The fixed pole of a proportional solenoid closes the top of a pressure tube and attracts the armature below.

Heights are from the tube's top end, on the axis.

- Tube: stainless, 15 mm inside, 16 mm outside. The joint must hold 10 bar, which is 177 N.
- Armature: a nose 12.5 mm in diameter and 1.5 mm long on a 14.5 mm body. The nose's top is at -6.0 mm when shut and rises 0.75 mm. The pull should stay nearly even over that stroke, and iron must never touch iron.
- A steel rod, 2.9 mm in diameter, pushes up on the pole with 31 N. Its end is at -3.05 mm.
- Yoke: a steel plate from 6.6 to 8.8 mm, with an 8 mm hole. An M6 x 0.75 nut, 3 mm thick, must press it down onto parts below.
- A cover's ceiling is at 12.35 mm.

1,500 a year; dry nitrogen inside.

A flat pole would pull far harder as the gap closes. A tapered rim evens this out: the nose enters it with 0.2 mm all round, and more of the flux crosses sideways as it rises. The rim is 12.9 mm inside and 1.4 mm deep. Its tip is 0.6 mm thick and grows to 1.0 mm. Behind it the flat face stays 0.7 mm from the nose at full lift.

The material is ferritic stainless 430: magnetic, weldable and safe in the gas. The piece is turned in one.

A 14.97 mm plug enters the tube, and a 16 mm shoulder meets its end for a laser weld. A socket 3 mm in diameter and 1.5 mm deep locates the rod.

The shoulder ends 0.2 mm below the yoke plate, and the 7.92 mm stem 0.6 mm below the plate's top. The nut therefore presses on the yoke alone. The M6 stud ends at 12.0 mm, under the ceiling.

CAD program (CadQuery, mm):

```python
"""Pole. The armature's nose dips into the tapered rim, which evens the pull over the stroke.

Here z = 0 is the flat face inside the rim, 4.55 below the tube's top end; z points up, to the stud.
"""

import cadquery as cq

PLAY = 0.04
EDGE = 0.3
STROKE = 0.75
LEDGE = 31
FLAT_T = 0.15
ARMATURE_L = 29
NOSE_D = 12.5
ROD_D = 3
ROD_SOCKET = 1.5
BASE_Z = LEDGE + FLAT_T
BASE_H = 13
TUBE_BORE, TUBE_D, TUBE_FOOT, TUBE_L, WELD_PLAY = 15, 16, 11.5, 23.5, 0.03
POLE_FACE = ARMATURE_L + STROKE + 0.7  # iron never meets iron
POLE_RIM, POLE_PLUG = 1.4, TUBE_FOOT + TUBE_L - POLE_FACE
RIM_GAP, RIM_TIP, RIM_TAPER = 0.2, 0.6, 0.6
STEM_D, STEM_THREAD_D, STEM_RELIEF, STEM_STUD = 8, 6, (4.9, 1.2), 3.8
YOKE_H = 28.3
YOKE_TOP = 2.2
WASHER_T = 2.5
COIL_Z = BASE_Z + BASE_H + WASHER_T
NUT_Z = COIL_Z + YOKE_H - BASE_Z - POLE_FACE
POLE_SHOULDER, STEM_END = NUT_Z - YOKE_TOP - 0.2, NUT_Z - 0.6


def half_section(*points):
    """The face that a turned piece is revolved from, given as (diameter, z) corners."""
    return cq.Workplane("XZ").polyline([(d / 2, z) for d, z in points]).close()


plug, mouth, stem = TUBE_BORE - WELD_PLAY, NOSE_D + 2 * RIM_GAP, STEM_D - 2 * PLAY
(neck, relief), top = STEM_RELIEF, STEM_END + STEM_STUD

body = half_section(
    (0, 0), (mouth, 0), (mouth, -POLE_RIM), (mouth + 2 * RIM_TIP, -POLE_RIM),
    (plug, RIM_TAPER - POLE_RIM), (plug, POLE_PLUG), (TUBE_D, POLE_PLUG), (TUBE_D, POLE_SHOULDER),
    (stem, POLE_SHOULDER), (stem, STEM_END), (neck, STEM_END), (neck, STEM_END + relief),
    (STEM_THREAD_D, STEM_END + relief), (STEM_THREAD_D, top - EDGE), (neck, top), (0, top),
).revolve(360, (0, 0), (0, 1))

rod_socket = cq.Workplane("XY").circle(ROD_D / 2).extrude(ROD_SOCKET)

result = body.cut(rod_socket)
```
